This removable cover closes the underside of a small aircraft's cabin between its landing legs, which are 45 mm across and stand 930 mm ahead of and behind the middle. Heights are from the ground and distances from the middle: the side panels' lower edges are at 303 mm, with their outer faces about 600 mm apart, and wiring hangs down to 240 mm. Each side panel holds six M5 nuts at 312.5 mm, 190, 520 and 850 mm fore and aft, and the covers round the legs end 891 mm fore and aft. Cooling fans 60 mm square draw air from below at 130 mm either side, 728 and 798 mm fore and aft, and a range sensor looks down through two lenses 18 mm apart, 195 mm to the right and 440 mm aft. On landing the craft sinks 60 mm towards the grass at up to 3.3 g. Five covers are needed a year.

A shallow tray nearly 1.8 m long, five times a year, suits sheet formed over one simple mould. ASA stands sunlight and needs only 1.6 mm here: the panel weighs about 2.2 kg, so at 3.3 g its twelve screws hold some 6 N each.

It is 1,778 mm long, so it drops straight down between the legs. Its rim rises to 322 mm and laps 19 mm over the side panels, where the screws go through. The sides lean out by 5 degrees or more, which lets the sheet off the mould. The bottom lies at about 210 mm at its lowest, clear of the wiring, and keeps 150 mm above the ground when the legs are fully in.

Three slots, 150 x 14 mm, lie under each pair of fans. They have about 1.7 times the fans' own open area. A 44 mm hole clears both lenses of the sensor.

The model, in CadQuery:

```python
"""Belly panel."""

import math
import cadquery as cq

ESC_YS = (728, 798)
RANGER_AT = (-195, 440)
POD = [(-1560, 12, 562, 622, 592, 2.4, 2.2, 0), (-1550, 54, 522, 684, 586, 2.7, 2.5, 2), (-1516, 116, 478, 750, 572, 2.9, 3, 10), (-1416, 220, 410, 876, 560, 3.5, 4.2, 20),
       (-1258, 279, 322, 1034, 576, 4.9, 6.2, 14), (-1080, 298, 262, 1168, 612, 7, 8, 0), (-600, 306, 224, 1390, 680, 10.4, 9, 0), (0, 308, 212, 1558, 728, 12, 9, 0),
       (450, 307, 208, 1582, 768, 12, 9, 0), (1040, 298, 224, 1506, 815, 12, 9, 0), (1255, 281, 262, 1434, 845, 10, 7, 0), (1345, 226, 370, 1312, 845, 7, 5, 0),
       (1378, 118, 600, 1090, 845, 4, 3, 0), (1385, 26, 790, 900, 845, 2.8, 2.5, 0)]
CROWN, BONNET_W = 2.8, 0.66  # roundness of the roof; the bonnet's share of the width
LAP_GAP = 0.1
SKIN_T = 1.6
LAP_IN = -3.5
BELLY_TOP = 322
SEAM_GAP = 2
SIDE_LOW = 303
BELLY_SPLIT, BELLY_SCREWS = 890, (-1070, -980, -850, -520, -190, 190, 520, 850, 975, 1045)  # the middle panel comes off between the legs
LAP_HOLE = 5.5
VENT_XS, VENT_L, VENT_W, RANGER_HOLE = (-175, -140, -105, 105, 140, 175), 150, 14, 44
SIDE_OUT = LAP_IN - LAP_GAP  # the side panels' outer faces, which lie inside this cover's rim
Y = cq.Vector(0, 1, 0)
BOTH = (1, -1)


def drills(holes):
    """What a list of holes (mouth, direction, diameter, depth) takes away."""
    return [cq.Solid.makeCylinder(d / 2, depth + 1, mouth - way, way) for mouth, way, d, depth in holes]


def even_rows(rows, count):
    """Rows at even steps, on curves that pass through the given ones and never overshoot them."""
    steps = [math.hypot(b[0] - a[0], max(abs(v - u) for u, v in zip(a[1:4], b[1:4]))) for a, b in zip(rows, rows[1:])]
    rates = [[(v - u) / h for u, v in zip(a, b)] for a, b, h in zip(rows, rows[1:], steps)]
    slopes = [rates[0], *([2 * p * q / (p + q) if p * q > 0 else 0 for p, q in zip(a, b)] for a, b in zip(rates, rates[1:])), rates[-1]]
    out = []
    for i in range(count):
        s, k = i * sum(steps) / (count - 1), 0
        while k < len(steps) - 1 and s > steps[k]:
            s, k = s - steps[k], k + 1
        t, h = s / steps[k], steps[k]
        out.append([(1 + 2 * t) * (1 - t) ** 2 * a + t * (1 - t) ** 2 * h * p + t * t * (3 - 2 * t) * b + t * t * (t - 1) * h * q for a, b, p, q in zip(rows[k], rows[k + 1], slopes[k], slopes[k + 1])])
    return out


def pod_section(y, half, belly, crown, mid, above, below, bonnet, count=72):
    """Points round the pod at y, from the keel: flat flanks, a crowned roof and the raised bonnet."""
    points = []
    for k in range(count):
        c, s = math.sin(2 * math.pi * k / count), -math.cos(2 * math.pi * k / count)
        a, b, high = (CROWN, above, crown - mid) if s > 0 else (below, below, mid - belly)
        r = 1
        for _ in range(8):
            p, q = abs(r * c) ** a, abs(r * s) ** b
            r *= (p + q) ** (-(p + q) / (a * p + b * q))
        rise = bonnet / (1 + math.exp(20 * (abs(r * c) - BONNET_W))) if s > 0 else 0
        points.append(cq.Vector(half * r * c, y, mid + high * r * s + rise))
    return points


def pod(offset):
    """The pod as one solid, its surface moved outward by offset."""
    rings, wires = [pod_section(*row) for row in even_rows(POD, 56)], []
    for i, ring in enumerate(rings):
        if 0 < i < len(rings) - 1:
            ring = [p + (rings[i + 1][k] - rings[i - 1][k]).cross(ring[(k + 1) % len(ring)] - ring[k - 1]).normalized() * offset for k, p in enumerate(ring)]
        else:
            ring = [p + Y * (offset if i else -offset) for p in ring]
        wires.append(cq.Wire.assembleEdges([cq.Edge.makeSpline(ring, periodic=True, parameters=list(range(len(ring) + 1)))]))
    return cq.Solid.makeLoft(wires)


side_pod = pod(SIDE_OUT)
side_face = max(side_pod.Faces(), key=lambda f: f.Area())


def flank(y, z):
    """A point of the side panel's outer face, and its normal."""
    inside = cq.Edge.makeLine(cq.Vector(0, y, z), cq.Vector(400, y, z)).intersect(side_pod)
    point = cq.Vector(max(v.X for v in inside.Vertices()), y, z)
    return point, side_face.normalAt(point).normalized()


BELLY_SEAM = [(y, (BELLY_TOP + SIDE_LOW) / 2) for y in BELLY_SCREWS]


def flank_holes(spots, sides=BOTH, d=LAP_HOLE):
    """Holes square to the flank, through both layers of a lap."""
    holes = []
    for y, z in spots:
        point, normal = flank(y, z)
        for side in sides:
            p = cq.Vector(side * point.x, point.y, point.z)
            n = cq.Vector(side * normal.x, normal.y, normal.z)
            holes.append((p + n * 3, n * -1, d, 10))
    return holes


start, end = -BELLY_SPLIT, BELLY_SPLIT

# Vents under the fans and the range sensor's window, seen from above
vents = (
    cq.Workplane("XY")
    .pushPoints([(x, side * sum(ESC_YS) / 2) for x in VENT_XS for side in BOTH])
    .slot2D(VENT_L, VENT_W, 90)
    .extrude(BELLY_TOP)
)
window = cq.Workplane("XY").center(*RANGER_AT).circle(RANGER_HOLE / 2).extrude(BELLY_TOP)
screw_holes = cq.Compound.makeCompound(drills(flank_holes([(y, z) for y, z in BELLY_SEAM if start < y < end])))

zone = cq.Workplane("XY").box(800, end - start - SEAM_GAP, BELLY_TOP, centered=(True, True, False))

result = (
    cq.Workplane(obj=pod(LAP_IN + SKIN_T))
    .intersect(zone)
    .cut(cq.Workplane(obj=pod(LAP_IN)))
    .cut(vents)
    .cut(window)
    .cut(cq.Workplane(obj=screw_holes))
)
```
